For a steam steriliser's pressure chamber, 400 a year, design the cylindrical wall that holds wet steam at 2.8 bar and 137 °C. Measured back from the front plate's face, a mouth ring of 387 mm bore surrounds it from -8 to 41.5 mm, with a front face that is ground after welding, and a dished end of 381 mm bore and 3 mm wall is welded on at 485 mm. Eleven sockets with a 12 mm passage are welded outside, at these degrees clockwise from the top, seen from the front, and distances back: -65, -45 and 40 at 80; -13 and 13 at 70; -23, 23 and 65 at 115; -55 at 118; 180 at 112; and 190 at 72.

The pressure asks little of a cylinder this size: 0.28 × 190.5 / 3 = 18 MPa in a 3 mm wall. I take 3 mm because the dished end has it, so the two butt edge to edge with bore and outside flush. 316 stands up to hot, wet steam day after day.

The wall starts as a flat blank about 1,206 mm long, the girth at mid-wall. All eleven 12 mm holes are laser cut in the flat, where their spacing is easy to hold, and they are small enough not to put flats in the curve when the sheet is rolled. The seam goes on the left side, where no socket comes near it.

Outside, the shell is 387 mm, the ring's own bore, so it is sprung into the ring before its seam is closed. It is 490 mm long and starts 5 mm ahead of the front plate. That keeps its edge 3 mm behind the ring's face, out of the way of the grinding wheel.

CAD program (FreeCAD, mm):

```python
"""Shell."""

import FreeCAD as App
import Part
from FreeCAD import Vector

BORE_R, WALL = 190.5, 3
SHELL_R = BORE_R + WALL
SHELL_FRONT = -5
SHELL_END = 485
PORT_D = 12
PORTS = {"left probe": (-13, 70), "right probe": (13, 70), "thermostat": (-23, 115), "sensor": (23, 115),
         "transducer": (-45, 80), "interlock": (-65, 80), "air": (-55, 118), "vent": (40, 80), "gauge": (65, 115),
         "water": (180, 112), "electrode": (190, 72)}  # degrees from the top, y
Y_AXIS = Vector(0, 1, 0)


def port(name):
    angle, y = PORTS[name]
    hole = Part.makeCylinder(PORT_D / 2, 3 * WALL, Vector(0, y, SHELL_R - 2 * WALL))
    return hole.rotated(Vector(0, 0, 0), Y_AXIS, angle)


front = Vector(0, SHELL_FRONT, 0)
length = SHELL_END - SHELL_FRONT
shell = Part.makeCylinder(SHELL_R, length, front, Y_AXIS)
shell = shell.cut(Part.makeCylinder(BORE_R, length, front, Y_AXIS))

result = shell.cut([port(name) for name in PORTS])
Part.show(result)
```
